We need the pivot that joins a lifting arm to the top bracket of a car jack. The bracket is a U, 50.6 mm over its outside, with 4 mm walls; its front wall has an 11 mm hole and its rear wall a 9 mm hole on the same axis. Between those walls sits the arm, a channel 42 mm wide with 2.5 mm walls and 11 mm holes, which must swing freely through 72 degrees and keep its 0.3 mm of play on each side. At worst the arm pushes with 14.6 kN, shared by its two walls. The bracket's width varies by about 0.3 mm from one pressing to the next. The joint is never taken apart, spends years in a damp car boot, and is needed 200,000 times a year.

The pivot must span two walls without drawing them in on the arm between them, so I make it a shouldered rivet. The 10.75 mm shank runs through the front wall and the arm and stops against the inside of the rear wall. An 8.75 mm tenon passes through that wall, and its tail is upset to 12.5 mm. The shoulder takes the upsetting force, so the bracket keeps its width and the arm its play.

The domed head, 13 mm across, stands 0.4 mm clear of the front wall. It therefore never seats before the shoulder does, even on a bracket that is 0.3 mm wide of its size.

The tenon is the weakest section: 7,300 N / 60 mm² = 122 MPa in shear. C10C bears that and is soft enough to upset. At this volume the blank is cold headed, then plated with black zinc against rust.

The part in OpenSCAD (millimetres):

```openscad
// Saddle rivet.

$fn = 96;

SADDLE_T = 4;
SIDE_PLAY = 0.3; // between nested, dip-painted walls
PIN_PLAY = 0.25; // of the rivet in its painted holes
UPPER_W = 42;
SADDLE_W = UPPER_W + 2 * (SIDE_PLAY + SADDLE_T);
RIVET_HOLE = 11;
RIVET_HEAD_D = 13;
RIVET_HEAD_H = 3;
RIVET_RIM = 0.8;
// the rear wall is riveted against a shoulder, which keeps the side play
TENON_HOLE = 9;
RIVET_TAIL_D = 12.5;
RIVET_TAIL_H = 2.5;
HEAD_PLAY = 0.4; // under a rivet's head, so that the shoulder alone seats, whatever the width of the pressing
width = SADDLE_W;
wall = SADDLE_T;

grip = width + HEAD_PLAY;
crown = RIVET_HEAD_H - RIVET_RIM;
crown_r = (pow(RIVET_HEAD_D / 2, 2) + pow(crown, 2)) / (2 * crown);
crown_angle = asin(RIVET_HEAD_D / 2 / crown_r);

shank_r = (RIVET_HOLE - PIN_PLAY) / 2;
tenon_r = (TENON_HOLE - PIN_PLAY) / 2;
tail_r = RIVET_TAIL_D / 2;
tail_fillet = 1;
arc_steps = 24;

// Half section, from the foot of the axis round to the top of the crown
module profile() {
    polygon(concat(
        [[0, -grip - RIVET_TAIL_H]],
        [for (i = [0 : arc_steps])
            let (a = -90 + 90 * i / arc_steps)
            [tail_r - tail_fillet + tail_fillet * cos(a),
             -grip - RIVET_TAIL_H + tail_fillet + tail_fillet * sin(a)]],
        [
            [tail_r, -grip],
            [tenon_r, -grip],
            [tenon_r, -(grip - wall)],
            [shank_r, -(grip - wall)],
            [shank_r, 0],
            [RIVET_HEAD_D / 2, 0],
        ],
        [for (i = [arc_steps : -1 : 0])
            let (a = crown_angle * i / arc_steps)
            [crown_r * sin(a), RIVET_HEAD_H - crown_r + crown_r * cos(a)]]
    ));
}

module saddle_rivet() {
    rotate_extrude() profile();
}

saddle_rivet();
```
